- Keeps a hand that rests beside a tomato slicer away from its blade edges.
- Datum: x to the rear from the slicer's middle; y inwards from the mounting face; z up from the screw line.
- Mounting: two flat bosses with M4 threads at x = -63.5 and 14.
- Blades: z = 29 to 76, on a line at 35° to x that passes through x = 0, y = 73. They come nearest the mounting face at the front.
- Above them, on the same line, a beam 30 wide with its top at z = 108. On it stands a rib, 15 wide at its root.
- The beam's front leg has a corner at x = -74, y = 3.
- The slide's parts pass inside y = 15, up to z = 95.
- Load: a leaning or bumping hand. Wet, washed daily. 1,500 a year.

The open space is a wedge between the slanted blades and the near side, so it needs a wall and a three-cornered roof. One piece of 1.5 mm 5052-H32 sheet does both, laser cut and bent once with a 6 mm inside radius. At 1,500 a year that needs no tool of its own.

The wall runs from x = -70, just behind the leg's corner, to x = 20.5. It starts 5.5 mm below the screws.

The roof's underside is at z = 108.5, half a millimetre over the beam and well above the slide. Its slanted edge follows the beam, 13.6 mm from the wall at the front and 77 mm at the rear. It stops 8.5 mm from the beam's middle, so it laps the beam by 6.5 mm and misses the root of the rib by 1 mm.

The free corners are rounded by 4 mm, since hands will meet them. The holes are 4.5 mm for M4 screws.

CAD program (CadQuery, mm):

```python
"""Guard. Here z = 0 is the wall's lower edge, 5.5 below the screw line."""

from math import cos, radians, tan
import cadquery as cq

SKEW = 35  # blades to the travel
FOOT_H = 33
GUARD_FACE_Y = -73
GUARD_SCREW_X = (-63.5, 14)
GUARD_SCREW_Z = 33.5
GUARD_X, GUARD_Z, GUARD_H, GUARD_T, GUARD_BEND_R, GUARD_CORNER_R = (-70, 20.5), 61, 115.5, 1.5, 6, 4
GUARD_HOLE_D, ROOF_GAP = 4.5, 8.5  # the roof ends this far from the beam's middle plane
GUARD_HOLE_Z = FOOT_H + GUARD_SCREW_Z - GUARD_Z
ROOF_REACH = [x * tan(radians(SKEW)) - ROOF_GAP / cos(radians(SKEW)) - GUARD_FACE_Y for x in GUARD_X]

front, rear = GUARD_X
bend_z = GUARD_H - GUARD_T - GUARD_BEND_R

plan = (
    cq.Workplane("XY")
    .polyline([(front, -2 * GUARD_T), (rear, -2 * GUARD_T), (rear, ROOF_REACH[1]), (front, ROOF_REACH[0])])
    .close()
    .extrude(GUARD_H)
    .edges("|Z")
    .edges("not <Y")
    .fillet(GUARD_CORNER_R)
)

guard = (
    cq.Workplane("YZ")
    .workplane(offset=front)
    .moveTo(-GUARD_T, 0)
    .lineTo(0, 0)
    .lineTo(0, bend_z)
    .tangentArcPoint((GUARD_BEND_R, GUARD_H - GUARD_T), relative=False)
    .lineTo(ROOF_REACH[1], GUARD_H - GUARD_T)
    .lineTo(ROOF_REACH[1], GUARD_H)
    .lineTo(GUARD_BEND_R, GUARD_H)
    .tangentArcPoint((-GUARD_T, bend_z), relative=False)
    .close()
    .extrude(rear - front)
    .intersect(plan)
    .edges("|Y")
    .edges("<Z")
    .fillet(GUARD_CORNER_R)
)

holes = (
    cq.Workplane("XZ")
    .pushPoints([(x, GUARD_HOLE_Z) for x in GUARD_SCREW_X])
    .circle(GUARD_HOLE_D / 2)
    .extrude(2 * GUARD_T, both=True)
)

result = guard.cut(holes)
```
